Owners control a robotic mower through this housing on its back, in rain and sun; its stop button takes 200 N. Datum: its flat seat, on the centre line under the circuit board's middle, x rearward. Thread-forming screws of 3.9 mm rise 10 mm above the seat at x -1, y ±66 and x 69, y ±33. The board's top is at z 3.6, with holes for 2.9 mm thread-forming screws at x 0, y -53, 4 and 53; above it are four 8.7 mm keys at x ±6, y 18 and 38 under a 29 by 38 mm foil, and a 22 by 46 mm display at y -25 that reaches z 13.6 under a 1 mm glass of 24 by 48 mm. The stop button, 42 by 90 mm at x 39, moves from z 13.5 to 8.5 on two 6 mm stems at y ±29; two M4 rain contacts at x 69.5, y ±9. A battery lid's corner runs from x -63, y 95 to x -21, y 45. Yearly need: 60,000.

The 200 N blow decides the middle of this part. The button sinks into a pocket whose floor lies at z 8.5, so at full travel its rim lands near the pocket's walls, and neither stems nor board take the force. The stems run in guides 8.5 mm long with 0.3 to 0.7 mm of play, loose enough for dirt and for an off-centre push.

PC-ABS gives a stiff, tough 3 mm wall. Plain grades turn brittle in the sun, so it must be a UV-stabilised one. The top lies at z 17.5. It has a 1 mm recess for the display's glass and one of 0.25 mm for the foil, so both lie flush and their edges don't catch a fingernail.

Board posts, screw bosses and sleeves for the rain contacts all hang from the roof and are reached from below. Two raised cheeks fill the corners beside the battery lid. The pocket's inside corners are sharp and need watching in the impact test.

The part in build123d (millimetres):

```python
"""Console. The origin is the mower's, on the floor under its drive axle, with x rearward and z up; the brief's datum lies at (262, 0, 198)."""

import functools
import math
from build123d import *

WALL = 3
DRAFT = 1
BOSS_D = 8.4
PILOT_D = 3.1
SMALL_BOSS_D = 6.2
SMALL_PILOT_D = 2.3
BOARD_T = 1.6
SURROUND_Z = 198
CONSOLE_PLAN, CONSOLE_Z = [(244, 46, 6), (222, 72, 1), (250, 80, 5), (341, 50, 14)], 215.5
CHEEK_PLAN = [(207, 90, 1), (227, 66.2, 1), (272, 66.2, 1), (272, 85, 3), (207, 100, 1)]
CHEEK_PROFILE = [(280, 198, 0), (241, 218.5, 10), (190, 218.5, 0)]
CONSOLE_SCREWS = [(261, 66), (331, 33)]
BUTTON_X = 301
BUTTON_SIZE = (42, 90, 8)
BUTTON_Z = 211.5
BUTTON_TRAVEL = 5
STEM_Y = 29
STEM_D = 6.2
STEM_Z = 198
PANEL_AT, PANEL_HOLES = (262, 0, 200), [(0, 53), (0, -53), (0, 4)]
KEYS, KEY_D = [(x, y) for x in (-6, 6) for y in (18, 38)], 9
KEY_FOIL, FOIL_T = (29, 38, 3, (0, 28)), 0.25
DISPLAY_Y, DISPLAY_SIZE, RAIN_AT = -25, (22, 46, 10), (331.5, 9)
UP = (0, 0, 1)
DOWN = (0, 0, -1)


def lean(height, draft=DRAFT):
    return abs(height) * math.tan(math.radians(draft))


def pairs(points):
    """Each point on the left and on the right side."""
    return [(p[0], side * p[1], *p[2:]) for p in points for side in (-1, 1)]


def whole(plan):
    return [(x, -y, r) for x, y, r in plan] + plan[::-1]


def oblong(length, width, r=0, at=(0, 0)):
    return [(at[0] + i * length / 2, at[1] + j * width / 2, r) for i, j in ((-1, -1), (1, -1), (1, 1), (-1, 1))]


def outline(corners, inset=0, z=0):
    """The closed wire through anticlockwise corners at height z, moved inward by inset."""
    spots, turns = [Vector(u, v, z) for u, v, _ in corners], []
    for k, (spot, (_, _, r)) in enumerate(zip(spots, corners)):
        come, go = (spot - spots[k - 1]).normalized(), (spots[(k + 1) % len(spots)] - spot).normalized()
        turn = math.atan2(come.cross(go).Z, come.dot(go))
        inward = Vector(0, 0, 1).cross(come + go).normalized()
        corner = spot + inward * (inset / math.cos(turn / 2))
        r = r and max(r - math.copysign(1, turn) * inset, 0.4)
        run, bulge = r * math.tan(abs(turn) / 2), math.copysign(r, turn) * (1 / math.cos(turn / 2) - 1)
        turns.append((corner - come * run, corner + inward * bulge, corner + go * run))
    edges = []
    for k, (start, middle, end) in enumerate(turns):
        if (start - turns[k - 1][2]).length > 1e-4:
            edges.append(Edge.make_line(turns[k - 1][2], start))
        if (end - start).length > 1e-4:
            edges.append(Edge.make_three_point_arc(start, middle, end))
    return Wire(edges)


def tapered(corners, *levels, on=Plane.XY):
    """A solid through the outline at each (height, inset)."""
    return Solid.make_loft([outline(corners, inset, z) for z, inset in levels], ruled=True).moved(on.location)


def prism(corners, z0, z1, inset=0, on=Plane.XY):
    return Solid.extrude(Face(outline(corners, inset, z0)), (0, 0, z1 - z0)).moved(on.location)


def across(profile, inset=0, y0=-400, y1=400):
    return prism(profile, -y1, -y0, inset, Plane.XZ)


def under(profile, inset=0):
    """All below a profile that runs from rear to front."""
    (x1, z1, _), (x0, z0, _) = profile[0], profile[-1]
    return across([(x0, -200, 0), (x1, -200, 0), *profile], inset)


def peg(at, way, length, d, draft=0):
    """A round from at along way, of diameter d at its start and growing with the draft."""
    on = Plane(at, z_dir=way)
    return Solid.make_cone(d / 2, d / 2 + math.copysign(lean(length, draft), draft), length, on) if draft else Solid.make_cylinder(d / 2, length, on)


def boss(end, way, length, d=BOSS_D):
    return peg(end, way, length, d, 0.6)


def pilot(end, way, depth, d=PILOT_D):
    return peg(end, way, depth, d + lean(depth, 0.5), -0.5)


def one(shape):
    """The single solid of a boolean's result."""
    solids = [s for part in (shape if isinstance(shape, list) else [shape]) for s in part.solids()]
    return max(solids, key=lambda s: s.volume)


def both_sides(shape):
    return [shape, shape.mirror(Plane.XZ)]


def button_plan():
    return oblong(*BUTTON_SIZE, (BUTTON_X, 0))


@functools.cache
def console_form(wall):
    main = tapered(whole(CONSOLE_PLAN), (SURROUND_Z - wall, wall), (CONSOLE_Z - 1 - 0.7 * wall, wall + 0.5), (CONSOLE_Z - wall, 0.7 * wall + 1.5))
    cheek = one(tapered(CHEEK_PLAN, (SURROUND_Z - wall, wall), (225, wall + 0.6)) & under(CHEEK_PROFILE, wall))
    pocket = tapered(button_plan(), (BUTTON_Z - BUTTON_TRAVEL - wall, -0.5 - wall), (CONSOLE_Z + 1, -0.7 - wall))
    return one(one(main.fuse(*both_sides(cheek))) - pocket)


x, y, z = PANEL_AT
floor = BUTTON_Z - BUTTON_TRAVEL - WALL
feet = [(u, v, SURROUND_Z) for u, v in pairs(CONSOLE_SCREWS)]
posts = [((x + u, y + v, z + BOARD_T), CONSOLE_Z - WALL - z - BOARD_T) for u, v in PANEL_HOLES]
sleeves = [(u, v, z + BOARD_T) for u, v in pairs([RAIN_AT])]
with BuildPart() as console:
    add(console_form(0))
    add(console_form(WALL), mode=Mode.SUBTRACT)
    add([boss(at, UP, CONSOLE_Z - SURROUND_Z - 1.5) for at in feet] + [boss(at, UP, h + 1, SMALL_BOSS_D) for at, h in posts] + [boss(at, UP, CONSOLE_Z - at[2] - 1.5, 7.6) for at in sleeves])
    add([boss((BUTTON_X, side * STEM_Y, STEM_Z), UP, floor - STEM_Z + 1, STEM_D + 4.6) for side in (-1, 1)])
    add([pilot(at, UP, CONSOLE_Z - SURROUND_Z - WALL) for at in feet] + [pilot(at, UP, h + 0.5, SMALL_PILOT_D) for at, h in posts], mode=Mode.SUBTRACT)
    add([peg((BUTTON_X, side * STEM_Y, STEM_Z), UP, floor + WALL - STEM_Z, STEM_D + 0.55, -0.6) for side in (-1, 1)], mode=Mode.SUBTRACT)
    add([peg((x + u, y + v, CONSOLE_Z), DOWN, WALL, KEY_D + 0.8) for u, v in KEYS] + [peg((u, v, CONSOLE_Z), DOWN, CONSOLE_Z - w, 4.2, 0.6) for u, v, w in sleeves], mode=Mode.SUBTRACT)
    add([prism(oblong(*DISPLAY_SIZE[:2], 2, (x, DISPLAY_Y)), CONSOLE_Z - depth, CONSOLE_Z, inset) for depth, inset in ((1, -1.15), (WALL, 2))], mode=Mode.SUBTRACT)
    add(prism(oblong(*KEY_FOIL), CONSOLE_Z - FOIL_T, CONSOLE_Z, -0.2).moved(Location((x, y, 0))), mode=Mode.SUBTRACT)

result = console.part
```
